Please design the middle housing of a servo motor, 5,000 a year. Measure from its front joint face and the shaft axis; the rear joint face is 118 mm behind.

Bracket spigots with O-rings enter 9 mm at each end: 162.98 mm in front, 165.98 mm behind. Both brackets' joint faces are 176 mm square with hollowed corners (flats 113 mm, R18). Four M8 screws an end, on a 182 mm circle and 30° clockwise of the sides' middles as seen from the front, reach in up to 19 mm.

The steel stator, 165.28 ± 0.06 mm by 84 mm, enters from behind, starts at 12 mm and reacts 40 N m. Two 4 mm spring pins key its top notch at 72 and 82 mm.

A connector box sits on top: M3 screws, with a sealing patch on their threads, 17.45 mm either side of centre at 73.55 and 108.45 mm, and an M4 earth screw at 90 mm, 15 mm left of centre as seen from the front. Three 3.3 mm leads rise into it behind the stator. Coolant runs outside.

The outside is the same from end to end and has to match both brackets, so it is a 6063-T6 extrusion, sawn a little over 118 mm and then bored. That avoids the draft of a casting.

The 165 mm bore grips the stator by 0.28 mm once the heated frame cools. This swells the registers beside it by far more than the spigots' 0.02 mm of play, so both registers and both joint faces get their last cut after that, on a mandrel in the stator. The rear register is 166 mm, so the stator passes it. The front one is 163 mm and leaves a 1 mm shoulder at 12 mm, where the stator stops. Chamfers 0.7 mm deep at both mouths lead in the O-rings, which stand about 0.5 mm proud.

The stator ends at 96 mm and the rear spigot's tip is at 109 mm, so the lead slot, 24 × 11 mm, runs from 97 to 108 mm. The M8 threads are 22 mm deep and keep 4 mm of wall to the rear register. Shallow grooves, 1.5 mm deep, run along all four sides.

The part in FreeCAD (millimetres):

```python
"""Frame. z = 0 is the front joint face and z grows toward the shaft end, so the rear joint face is at -118; y is up.

Stations (names that end in _AT) count from the motor's mounting face, 20 mm in front of the front joint face.
"""

import math

import FreeCAD as App
import Part
from FreeCAD import Vector

LEAD_IN = 0.5
TAP_DRILL = {2: 1.6, 2.5: 2.05, 3: 2.5, 4: 3.3, 5: 4.2, 8: 6.8}
POINT = math.tan(math.radians(31))  # height of a 118 degree drill point for each mm of radius
FLANGE = 176
FLANGE_T = 18
FLANGE_STEP = 2
TIE_PCD = 182
TIE_ANGLE = 60
TIE_M = 8
FRAME_AT, FRAME_L = -(FLANGE_T + FLANGE_STEP), 118
FLAT_W, HOLLOW_R, EDGE_R = 113, 18, 1.5
GROOVE_W, GROOVE_PITCH, GROOVE_DEPTH, GROOVE_R = 4, 8, 1.5, 0.4
TOP_GROOVES = [32 + k * GROOVE_PITCH for k in range(3)]
SIDE_GROOVES = [27 + k * GROOVE_PITCH for k in range(2)]
SEAM_W, SEAM_TOOL_D = 1, 8  # the ribs stop short of the brackets
FRONT_REGISTER_D, FRAME_BORE, REAR_REGISTER_D, FRAME_LEAD = 163, 165, 166, 1.4
SPIGOT_L = 9
TIE_THREAD, TIE_DRILL = 22, 26
LEAD_SLOT_AT, LEAD_SLOT_W, LEAD_SLOT_L, LEAD_SLOT_R = -122.5, 24, 11, 4.5
STATOR_PINS_AT = (-92, -102)
STATOR_PIN_D = 4
EARTH_AT = -110
EARTH_X = -15
EARTH_M = 4
STACK_AT = -32
BOX_AT = -111
BOX_W = 47.4
POWER = dict(thread=38.1, flange=44.5, holes=34.9, hole=3.7, barrel=20.6, stub=34, pins=18.6)  # shell 24, 1 1/2-18 UNEF
SHELL_M = 3
ORIGIN, X, Z = Vector(0, 0, 0), Vector(1, 0, 0), Vector(0, 0, 1)


def polar(radius, angle):
    return radius * math.cos(math.radians(angle)), radius * math.sin(math.radians(angle))


def circle_of(pcd, count, start):
    return [polar(pcd / 2, start + k * 360 / count) for k in range(count)]


def square_of(spacing):
    return [(x * spacing / 2, y * spacing / 2) for x, y in ((1, 1), (-1, 1), (-1, -1), (1, -1))]


TIE_HOLES = circle_of(TIE_PCD, 4, TIE_ANGLE)
BOX_POSTS = square_of(POWER["holes"])


def outline(points):
    """A closed outline; each corner is rounded by its third number."""
    corners = [Vector(x, y, 0) for x, y, _ in points]
    arcs = []
    for i, (_, _, radius) in enumerate(points):
        corner = corners[i]
        back = (corners[i - 1] - corner).normalize()
        ahead = (corners[(i + 1) % len(corners)] - corner).normalize()
        half = back.getAngle(ahead) / 2
        setback = radius / math.tan(half)
        middle = corner + (back + ahead).normalize() * (radius / math.sin(half) - radius)
        arcs.append((corner + back * setback, middle, corner + ahead * setback))
    edges = []
    for i, arc in enumerate(arcs):
        edges.append(Part.LineSegment(arcs[i - 1][2], arc[0]).toShape())
        edges.append(Part.Arc(*arc).toShape())
    return Part.Face(Part.Wire(edges))


def rounded_rectangle(width, length, radius):
    """A rectangle with rounded corners, centred on the origin."""
    x, y = width / 2, length / 2
    return outline([(x, -y, radius), (x, y, radius), (-x, y, radius), (-x, -y, radius)])


def slot(length, d):
    """A slot along x, centred on the origin; its length is between the end centres."""
    x, r = length / 2, d / 2
    return Part.Face(Part.Wire([
        Part.LineSegment(Vector(-x, -r, 0), Vector(x, -r, 0)).toShape(),
        Part.Arc(Vector(x, -r, 0), Vector(x + r, 0, 0), Vector(x, r, 0)).toShape(),
        Part.LineSegment(Vector(x, r, 0), Vector(-x, r, 0)).toShape(),
        Part.Arc(Vector(-x, r, 0), Vector(-x - r, 0, 0), Vector(-x, -r, 0)).toShape(),
    ]))


def turned(profile):
    """Revolves a half section, given as (diameter, z), about z."""
    points = [Vector(d / 2, 0, z) for d, z in profile]
    return Part.Face(Part.makePolygon(points + points[:1])).revolve(ORIGIN, Z, 360)


def tapped(m, thread, drill, at, down):
    """A blind tapped hole that ends in the drill's point."""
    r = TAP_DRILL[m] / 2
    return Part.makeCylinder(m / 2, thread, at, down).fuse([
        Part.makeCylinder(r, drill, at, down),
        Part.makeCone(r, 0, r * POINT, at + down * drill, down),
    ])


def frame_outline():
    half, flat = FLANGE / 2, FLAT_W / 2
    quarter = [(half, flat, EDGE_R), (flat, flat, HOLLOW_R), (flat, half, EDGE_R)]
    return outline([(c * x - s * y, s * x + c * y, r) for c, s in ((1, 0), (0, 1), (-1, 0), (0, -1)) for x, y, r in quarter])


FRAME_SHOULDER = STACK_AT - FRAME_AT
FRAME_STEP = SPIGOT_L + LEAD_IN - FRAME_L
FRAME_PROFILE = [(REAR_REGISTER_D + FRAME_LEAD, -FRAME_L), (REAR_REGISTER_D, FRAME_LEAD - FRAME_L), (REAR_REGISTER_D, FRAME_STEP), (FRAME_BORE, FRAME_STEP + 2 * LEAD_IN),
                 (FRAME_BORE, FRAME_SHOULDER), (FRONT_REGISTER_D, FRAME_SHOULDER), (FRONT_REGISTER_D, -FRAME_LEAD), (FRONT_REGISTER_D + FRAME_LEAD, 0)]
FRAME_SIDES = [(0, TOP_GROOVES), (90, SIDE_GROOVES), (180, TOP_GROOVES), (270, SIDE_GROOVES)]
BOX_TAPS = [(y, BOX_AT + x) for x, y in BOX_POSTS]  # across, station


def frame_section():
    """The outside of the extrusion."""
    groove = rounded_rectangle(GROOVE_W, 2 * GROOVE_DEPTH, GROOVE_R)
    return frame_outline().cut([
        groove.translated(Vector(side * x, FLANGE / 2, 0)).rotated(ORIGIN, Z, turn)
        for turn, grooves in FRAME_SIDES for x in grooves for side in (-1, 1)
    ])


frame = frame_section().extrude(Vector(0, 0, -FRAME_L))
frame = frame.cut(turned([(0, -FRAME_L), *FRAME_PROFILE, (0, 0)]))

seam = slot(FLAT_W / 2, SEAM_TOOL_D).extrude(Vector(0, 0, -SEAM_W))
for end in (0, SEAM_W - FRAME_L):
    for turn, grooves in FRAME_SIDES:
        start, y = grooves[0] + GROOVE_W / 2, FLANGE / 2 - GROOVE_DEPTH + SEAM_TOOL_D / 2
        frame = frame.cut([
            seam.translated(Vector(side * (start + FLAT_W / 4), y, end)).rotated(ORIGIN, Z, turn)
            for side in (-1, 1)
        ])

frame = frame.cut([
    tapped(TIE_M, TIE_THREAD, TIE_DRILL, Vector(x, y, z), down)
    for z, down in ((0, Vector(0, 0, -1)), (-FRAME_L, Vector(0, 0, 1)))
    for x, y in TIE_HOLES
])

# Under the connector box: lead slot, box and earth screws, stator pins
top = App.Placement(Vector(0, FLANGE / 2, -FRAME_AT), App.Rotation(X, 90))  # x across, y the station, z into the wall
wall = FLANGE / 2 - math.sqrt((FRAME_BORE / 2) ** 2 - (BOX_W / 2) ** 2)
lead_slot = rounded_rectangle(LEAD_SLOT_W, LEAD_SLOT_L, LEAD_SLOT_R).extrude(Vector(0, 0, wall))
openings = [lead_slot.translated(Vector(0, LEAD_SLOT_AT, 0))]
openings += [Part.makeCylinder(SHELL_M / 2, wall, Vector(x, at, 0)) for x, at in BOX_TAPS]
openings.append(Part.makeCylinder(EARTH_M / 2, wall, Vector(EARTH_X, EARTH_AT, 0)))
openings += [Part.makeCylinder(STATOR_PIN_D / 2, wall, Vector(0, at, 0)) for at in STATOR_PINS_AT]
frame = frame.cut([opening.transformed(top.toMatrix()) for opening in openings])

result = frame.removeSplitter()
Part.show(result)
```
